- Needed: 30,000 a year, for a wafer shipping box that is washed at 60 °C and lifted by this cover.
- Datum: table z = 0, box centre x = y = 0.
- Base rim: z 180, 284 × 221 mm outside, wall 2 mm, corner radius 13 mm. Four recesses at x ±79, 47 mm wide, go back to y ±99. Each holds a ramped catch 18.5 mm wide: underside z 168.3, tip y ±111. Each catch carries 25 N.
- Inside: 25 upright ring frames at 6.35 mm pitch along y, 1.2 to 2.6 mm thick, centre z 152.5, radius 148 mm with flats 276 mm apart at the sides, top and bottom, bore 250 mm. Only the ring may be touched.
- A removable sprung insert, 56 × 191 mm, bears up at z 306 with 40 N. Its end bars are 4.5 mm high, outer faces at y ±92.3, with two ears 12.3 mm apart.
- On top: another box's feet, 9 mm high, x 50 to 73 and y 62 to 96 in each corner; 120 N. Its floor sags 1 mm.

One cover has to close, guide, hold an insert and carry a stack. Moulding it in natural PP lets the latches be part of it, since PP bends and springs back.

A band laps the rim by 5 mm with 0.3 mm play, round the recesses too. Four tabs, 41 × 56 mm, hang from rounded, gusseted roots. Each has a window whose sill sits 0.3 mm below the catch and overlaps it by 1.85 mm. Slides form the windows.

Raised shoulder pockets clear the frames' arcs by about 2 mm. Inside them, 24 ribs a side drop between the frames, with entry edges bevelled to 0.5 mm. They stay outside the bore.

The roof is 3 mm thick against the insert's push; most other walls are 2 mm. Its corners step down 6 mm as seats, so 9 mm feet leave a 3 mm gap. Two 12 mm lugs with 0.3 mm barbs hold the insert's end bars. A core blade behind each draws back first, so the lug can bend off the mould.

The model, in CadQuery:

```python
"""Lid."""

import cadquery as cq
from math import atan, degrees, radians, tan

WIDTH, DEPTH, HEIGHT = 288, 225, 309
WALL, DRAFT, RIB_DRAFT = 2, 1, 0.5
DECK = 3  # the roof, which bears the push of the cushion (the sprung insert)
EDGE_R, ROOT_R = 3, 1
LEAN, RIB_LEAN = tan(radians(DRAFT)), tan(radians(RIB_DRAFT))
BURY = WALL / 2  # ribs start this far inside their wall
RIM, BAND_Z, CORNER_R = 180, 175, 13
RIM_X, RIM_Y = WIDTH / 2 - WALL, DEPTH / 2 - WALL
PLAY, LEAD, LEAD_H = 0.3, 1, 1.5  # rim and band are both chamfered, so that the lid finds its place
SLOTS, PITCH = 25, 6.35
RIB_TIP, RIB_ROOT, RIB_LAND, RIB_LEAD = 0.8, 1.5, 0.5, 5
RECESS_W = 47
RECESS_Y = 99
FOOT_X = 50
FOOT_Y = 62
LID_Y, COLLAR_Z, COLLAR_R = 101, 188, 4
LEDGE_X, LEDGE_Z, ROOF_X, NECK_Z, SHOULDER_R = 106, 228, 72, 274, 6
POCKET_X, POCKET_Y, POCKET_Z = 132, 83, 237
SEAT_X, SEAT_Y, SEAT_Z = FOOT_X - 1, FOOT_Y - 1, 303  # 3 shallower than the feet, as floor and roof of full boxes bow 2 together
DIMPLE_D, DIMPLE_DEEP, GATE_D = 24, 0.6, 4.5  # the sprue is clipped flush with the roof, inside the dimple
STEADY_PITCH, STEADY_Z, STEADY_LAND, STEADY_TOE = 44.5, 176, 1.5, 1.5
LATCH_X = 79
HOOD_TOP, HOOD_Y, HOOD_R, ARCH_W = 190, 112, 5, RECESS_W - 2 * WALL
GUSSET_TOP, GUSSET_Y = 214, 106
TAB_W, TAB_Y, TAB_ROOT, TAB_END, TAB_BEAD = 41, 109, 185, 129, 2.5
TAB_FACE, TAB_END_T = HOOD_Y - (TAB_ROOT - RIM) * LEAN, 1.8  # the tab thins from the hood's face to its end
WINDOW_W, WINDOW_H, SILL_Z = 22, 5, 168
CUSHION_TOP = HEIGHT - DECK
LUG_Y, LUG_W, LUG_T, LUG_H, BARB, BARB_ANGLE = 92, 12, 1.4, 7.5, 0.3, 30
BOW_H = 4.5
BOTH_WAYS = [cq.Location((0, 0, 0), (0, 0, 1), angle) for angle in (0, 180)]
LATCHES = [way * cq.Location((x, 0, 0)) for way in BOTH_WAYS for x in (-LATCH_X, LATCH_X)]


def mirrored(half):
    """The corners of a symmetric outline, from those of its right half."""
    return [*half, *[(-x, y) for x, y in reversed(half) if x]]


def copies(body, places):
    """The body at each of these places."""
    solids = body.solids().vals()
    return cq.Workplane(obj=cq.Compound.makeCompound([s.moved(place) for place in places for s in solids]))


def drafted(width, depth, radius, z0, z1, angle=DRAFT):
    """A rounded rectangle at height z0, drawn out to z1 and narrowing on the way."""
    plan = cq.Sketch().rect(width, depth).vertices().fillet(radius).reset()
    plane = cq.Plane((0, 0, z0), (1, 0, 0), (0, 0, z1 - z0))
    return cq.Workplane(plane).placeSketch(plan).extrude(abs(z1 - z0), taper=angle)


def block(width, y0, y1, z0, z1, angle=DRAFT):
    """A drafted block that reaches toward the front from y0 to y1."""
    lean = abs(z1 - z0) * tan(radians(angle))
    front = (
        cq.Workplane("XZ")
        .polyline([(-width / 2, z0), (width / 2, z0), (width / 2 - lean, z1), (lean - width / 2, z1)])
        .close()
        .extrude(2 * DEPTH, both=True)
    )
    side = (
        cq.Workplane("YZ")
        .polyline([(-y1, z0), (-y0, z0), (-y0 - lean, z1), (lean - y1, z1)])
        .close()
        .extrude(2 * WIDTH, both=True)
    )
    return front.intersect(side)


def gable(half_outline, half_depth, inset, z1):
    """An outline mirrored about YZ, between a front and a rear that are drafted from the joint toward z1."""
    outline = cq.Workplane("XZ").polyline(mirrored(half_outline)).close()
    if inset:
        outline = outline.offset2D(-inset, "intersection")
    return outline.extrude(DEPTH, both=True).intersect(
        block(2 * WIDTH, inset - half_depth, half_depth - inset, RIM, z1)
    )


def rib(outline, root, tip, root_t=RIB_ROOT, tip_t=RIB_TIP):
    """A rib with this outline in the XZ plane, which thins from the point root to the point tip."""
    way = cq.Vector(tip[0] - root[0], 0, tip[1] - root[1])
    plane = cq.Plane((root[0], 0, root[1]), way, way.cross(cq.Vector(0, 1, 0)))
    wedge = (
        cq.Workplane(plane)
        .polyline([(0, -root_t / 2), (way.Length, -tip_t / 2), (way.Length, tip_t / 2), (0, root_t / 2)])
        .close()
        .extrude(WIDTH, both=True)
    )
    return cq.Workplane("XZ").polyline(outline).close().extrude(root_t, both=True).intersect(wedge)


def corners(body, inside=False):
    """The outside (or inside) edges that are still sharp, except those at the joint."""
    part = body.val()
    found = []
    for edge in part.Edges():
        middle = edge.positionAt(0.5)
        if abs(middle.z - RIM) <= 1:
            continue
        faces = edge.ancestors(part, "Face").Faces()
        if len(faces) != 2:
            continue
        a, b = (face.normalAt(middle) for face in faces)
        if degrees(a.getAngle(b)) > 5 and part.isInside(middle + (a - b) * 0.1) == inside:
            found.append(edge)
    return found


def lid_form(inset):
    """The outside of the lid above the joint, or with inset = WALL the room in it."""
    skirt = [(RIM_X - (z - RIM) * LEAN, z) for z in (BAND_Z, LEDGE_Z)]
    neck = [(ROOF_X + (HEIGHT - z) * LEAN, z) for z in (NECK_Z, HEIGHT - (DECK - WALL if inset else 0))]

    pockets = gable(
        [(POCKET_X + (POCKET_Z - BAND_Z) * LEAN, BAND_Z), (POCKET_X, POCKET_Z), (POCKET_X + POCKET_Z - SEAT_Z, SEAT_Z)],
        POCKET_Y, inset, HEIGHT,
    )
    pockets = pockets.newObject(corners(pockets)).fillet(EDGE_R - inset)

    collar = (
        drafted(2 * (RIM_X - inset), 2 * (RIM_Y - inset), CORNER_R - inset, RIM, COLLAR_Z - inset)
        .edges(">Z")
        .fillet(COLLAR_R - inset)
    )
    recess = block(RECESS_W + 2 * inset, -DEPTH, DEPTH, RIM, COLLAR_Z, -DRAFT)
    for x in (-LATCH_X, LATCH_X):
        collar = collar.cut(recess.translate((x, 0, 0)))

    form = gable([*skirt, (LEDGE_X, LEDGE_Z), *neck], LID_Y, inset, HEIGHT)
    form = form.newObject(corners(form, inside=True)).fillet(EDGE_R + inset)
    shoulders = [e for e in corners(form) if RIM <= e.positionAt(0.5).z <= SEAT_Z]
    form = form.newObject(shoulders).fillet(SHOULDER_R - inset)
    # Seats for the feet of the next box
    seat = drafted(ROOF_X + 2 * inset, ROOF_X + 2 * inset, WALL + inset, HEIGHT, SEAT_Z - inset)
    for x in (-SEAT_X - ROOF_X / 2, SEAT_X + ROOF_X / 2):
        for y in (-SEAT_Y - ROOF_X / 2, SEAT_Y + ROOF_X / 2):
            form = form.cut(seat.translate((x, y, 0)))
    form = form.newObject(corners(form, inside=True)).fillet(ROOT_R + inset)
    form = form.newObject(corners(form)).fillet(EDGE_R - inset)
    # Shoulder pockets over the frames' arcs
    form = form.union(pockets)
    form = form.newObject(corners(form, inside=True)).fillet(ROOT_R + inset / 2)
    return form.union(collar)


def lid_outside():
    """The lid before it is hollowed: its form, with the band, the latch hoods and the dimple round the gate."""
    band = drafted(WIDTH, DEPTH, CORNER_R + WALL, BAND_Z, RIM + WALL).edges(">Z").fillet(ROOT_R)
    gusset = rib(
        [(-GUSSET_Y, HOOD_TOP), (BURY - LID_Y, HOOD_TOP), (BURY - LID_Y, GUSSET_TOP)],
        (0, HOOD_TOP), (0, GUSSET_TOP),
    ).rotate((0, 0, 0), (0, 0, 1), 90)
    hood = (
        block(RECESS_W + 2 * WALL, LID_Y - BURY, HOOD_Y, RIM, HOOD_TOP)
        .edges(">Z")
        .edges("<Y")
        .fillet(HOOD_R)
    )
    for x in (-(RECESS_W + BURY) / 2, (RECESS_W + BURY) / 2):
        hood = hood.union(gusset.translate((x, 0, 0)))
    dimple = (
        cq.Workplane("XY", origin=(0, 0, HEIGHT))
        .circle(DIMPLE_D / 2)
        .circle(GATE_D / 2)
        .extrude(-DIMPLE_DEEP)
    )
    return band.union(lid_form(0)).union(copies(hood, LATCHES)).cut(dimple)


def socket(mouth, angle):
    """The room for the base's rim in the band, this much wider than the rim at the bottom and narrowing upward."""
    top = mouth - (RIM - BAND_Z) * tan(radians(angle))
    room = drafted(2 * (RIM_X + mouth), 2 * (RIM_Y + mouth), CORNER_R + mouth, BAND_Z, RIM, angle)
    # The latch recesses narrow downward
    radius = ROOT_R + LEAD / 2 + MOUTH - top
    recess = drafted(RECESS_W - 2 * top, RECESS_W, radius, RIM, BAND_Z, angle)
    y = RECESS_Y + top + RECESS_W / 2
    for place in [(-LATCH_X, -y, 0), (LATCH_X, -y, 0), (-LATCH_X, y, 0), (LATCH_X, y, 0)]:
        room = room.cut(recess.translate(place))
    return room


def tab():
    """A latch tab with its edge beads and its window. It flares a little, to leave the core."""
    back = TAB_Y + (TAB_ROOT - TAB_END) * RIB_LEAN
    body = (
        cq.Workplane("YZ")
        .polyline([(-TAB_Y, TAB_ROOT), (-TAB_FACE, TAB_ROOT), (-DEPTH / 2, TAB_END), (-back, TAB_END)])
        .close()
        .extrude(TAB_W / 2, both=True)
        .edges("|Y")
        .edges("<Z")
        .fillet(WALL)
    )
    between_beads = (
        cq.Workplane("YZ")
        .polyline([(-TAB_FACE, TAB_ROOT), (-DEPTH, TAB_END), (-back - TAB_END_T, TAB_END)])
        .close()
        .extrude(TAB_W / 2 - TAB_BEAD, both=True)
    )
    window = (
        cq.Workplane("XZ", origin=(0, 0, SILL_Z + WINDOW_H / 2))
        .rect(WINDOW_W, WINDOW_H)
        .extrude(DEPTH)
        .edges("|Y")
        .fillet(ROOT_R)
    )
    return body.cut(between_beads).cut(window)


def lug():
    """A barbed leaf under the roof, for one end of the cushion."""
    ledge, end = CUSHION_TOP - BOW_H, CUSHION_TOP - LUG_H
    crest = ledge - BARB * tan(radians(BARB_ANGLE))
    side = [(LUG_Y - BOW_H * LEAN, CUSHION_TOP), (LUG_Y, ledge), (LUG_Y - BARB, crest), (LUG_Y - BARB, crest - RIB_LAND),
            (LUG_Y + LUG_T - RIB_LAND, end), (LUG_Y + LUG_T, end), (LUG_Y + LUG_T + LUG_H * LEAN, CUSHION_TOP)]
    leaf = rib(side, (0, CUSHION_TOP), (0, end), LUG_W, LUG_W - 2 * LUG_H * LEAN)
    return leaf.rotate((0, 0, 0), (0, 0, 1), 90)


ledge, slope = LEDGE_Z - BURY, POCKET_X + POCKET_Z - WALL  # x + z = slope inside the pocket's 45 degree wall
rise = (slope - LEDGE_X - ledge) / 2
MOUTH, panel = PLAY + (RIM - BAND_Z) * LEAN, RIM_Y - WALL - PLAY

arch = (
    block(ARCH_W, LID_Y, TAB_Y, TAB_ROOT, HOOD_TOP - WALL)
    .edges(">Z")
    .edges("<Y")
    .fillet(HOOD_R / 2)
    .union(block(ARCH_W, LID_Y, DEPTH, TAB_ROOT, BAND_Z, -RIB_DRAFT))
)

blade = [(LEDGE_X, ledge), (POCKET_X - BURY, ledge), (POCKET_X - BURY, slope - POCKET_X + BURY),
         (ROOF_X - BURY, slope - ROOF_X + BURY), (ROOF_X - BURY / 2, NECK_Z)]
bevel = (
    cq.Workplane("YZ")
    .polyline(mirrored([(RIB_LAND / 2, ledge), (RIB_ROOT, ledge + RIB_LEAD), (RIB_ROOT, HEIGHT)]))
    .close()
    .extrude(POCKET_X)
)
guide = rib(blade, (LEDGE_X + rise, ledge + rise), (LEDGE_X, ledge)).intersect(bevel)

steady = rib(
    [(BURY - LID_Y, COLLAR_Z - BURY), (-panel, COLLAR_Z - BURY), (BURY - RIM_Y, COLLAR_Z - WALL), (BURY - RIM_Y, RIM),
     (-panel, RIM), (STEADY_LAND * LEAN - panel, RIM - STEADY_LAND), (STEADY_TOE - panel, STEADY_Z),
     (COLLAR_R - panel, STEADY_Z)],
    (0, COLLAR_Z), (0, STEADY_Z), WALL, RIB_ROOT,
).rotate((0, 0, 0), (0, 0, 1), 90)

lid = lid_outside().cut(lid_form(WALL)).cut(socket(MOUTH, DRAFT))
# Lead-in chamfer round the mouth of the band
lid = lid.cut(socket(MOUTH + LEAD, degrees(atan(LEAD / LEAD_H + LEAN))))
# The arches leave the band standing round each latch recess, so that the joint is lapped all the way
lid = lid.cut(copies(arch, LATCHES)).union(copies(tab(), LATCHES))
# Shoulder guides, thinning square to the slope, with bevelled entry edges. The pockets' ends guide the outer frames
guide_places = [
    way * cq.Location((0, (i - (SLOTS - 2) / 2) * PITCH, 0)) for way in BOTH_WAYS for i in range(SLOTS - 1)
]
lid = lid.union(copies(guide, guide_places))
# Short ribs that sit on the base's front and rear walls, between the recesses, and steady them from inside
steady_places = [way * cq.Location((i * STEADY_PITCH, 0, 0)) for way in BOTH_WAYS for i in (-1, 0, 1)]
lid = lid.union(copies(steady, steady_places))
# Cushion lugs
lid = lid.union(copies(lug(), BOTH_WAYS))

result = lid
```
